We need 400 housings a year, without moulds, to enclose the position switches on top of a valve's air cylinder and hold down their nine-pin D-sub socket. Taking the cylinder axis and the cylinder cover's top face as datum, the cover is 73.5 mm round with flats 53 mm apart and has two rails, 6.5 mm high, with outer faces 23.9 mm to front and back; a 1.5 mm sponge gasket on its edge should be squeezed to 1 mm; the socket's 1 mm flange lies on two M3 threaded standoffs, 13.5 mm behind the axis and 12.5 mm to each side, with its top at 32.5 mm and a 17.3 x 7.9 mm D-shaped shell, its wide side to the back, rising 6 mm above it, over which the plug's shell slides. Inside, a moving cam screw reaches 31 mm high, the upper switch's case 32 mm high and switch terminals 30.7 mm to each side; outside, the valve may be 65 mm deep, and it sees hand forces and up to 80 °C.

With no mould to pay for, I mill the cap from 6061-T6 and anodise it black.

The roof rests on the socket's flange, 32.5 mm above the cover. An inside depth of 31.5 mm therefore leaves exactly 1 mm for the sponge, however hard the screws are tightened. The same two M3 screws hold cap and socket to the standoffs.

Inside, the flats are 48 mm apart, so the rails locate the cap with 0.1 mm on each side. Outside it is 75 mm round and 54 mm over the flats, just beyond the cover's edge, except at the cover's four sharp corners, which stand out 0.25 mm past the cap's R10.

The walls are 3 mm and the roof 2 mm, or 2.5 mm on the raised pad around the socket. The R3 outer edge still leaves 2 mm at the inside corner. Inside corners of R7 let a 12 mm cutter reach the full depth.

The socket's opening is 1.1 mm larger all round than its shell, which lets the plug's shell in.

The part in OpenSCAD (millimetres):

```openscad
// Cap. z = 0 is its lower edge, 1 mm above the cover's top face; z is the cylinder axis, and +y is the back.

$fn = 144;

CLEAR = 3.4;  // clearance hole for M3
CAP_D = 75;
CAP_FLATS = 54;
CAP_H = 33.5;
CAP_CORNER = 10;
CAP_ROUND = 3;
CAP_WALL = 3;
CAP_ROOF = 2;
SOCKET_Y = 13.5;
PAD_W = 37;
PAD_D = 15;
PAD_R = 3;
PAD_H = 0.5;
DSUB_PITCH = 25;
DSUB_SHELL = [17.3, 7.9];
DSUB_ROOM = 1.1;
POSTS = [for (side = [-1, 1]) [side * DSUB_PITCH / 2, SOCKET_Y]];
eps = 0.01;

module rounded(width, depth, radius) {
    offset(r = radius)
        square([width - 2 * radius, depth - 2 * radius], center = true);
}

// A circle with two flats: the section of cylinder and cap.
module flatted(diameter, flats, corner = 0) {
    offset(r = corner) offset(delta = -corner)
        intersection() {
            circle(d = diameter);
            square([2 * diameter, flats], center = true);
        }
}

module cap_outline(inset = 0) {
    flatted(CAP_D - 2 * inset, CAP_FLATS - 2 * inset, CAP_CORNER - inset);
}

module dsub_outline(grow = 0) {
    width = DSUB_SHELL[0] + 2 * grow;
    height = DSUB_SHELL[1] + 2 * grow;
    narrow = width - 2 * height / tan(80);
    radius = 2.5 + grow;
    offset(r = radius) offset(delta = -radius)
        polygon([
            [-narrow / 2, -height / 2],
            [narrow / 2, -height / 2],
            [width / 2, height / 2],
            [-width / 2, height / 2]
        ]);
}

module pad_outline() {
    translate([0, SOCKET_Y]) rounded(PAD_W, PAD_D, PAD_R);
}

// The outer body, with its top edge rounded.
module cap_body() {
    hull() {
        linear_extrude(CAP_H - CAP_ROUND) cap_outline();
        for (a = [0:5:90])
            translate([0, 0, CAP_H - CAP_ROUND * (1 - sin(a)) - eps])
                linear_extrude(eps) cap_outline(CAP_ROUND * (1 - cos(a)));
    }
}

module cap() {
    difference() {
        union() {
            cap_body();
            linear_extrude(CAP_H + PAD_H) pad_outline();
        }
        translate([0, 0, -eps])
            linear_extrude(CAP_H - CAP_ROOF + eps) cap_outline(CAP_WALL);
        // admits the plug's shell
        translate([0, SOCKET_Y, -eps])
            linear_extrude(CAP_H + PAD_H + 2 * eps) dsub_outline(DSUB_ROOM);
        for (post = POSTS)
            translate([post[0], post[1], -eps])
                cylinder(d = CLEAR, h = CAP_H + PAD_H + 2 * eps);
    }
}

cap();
```
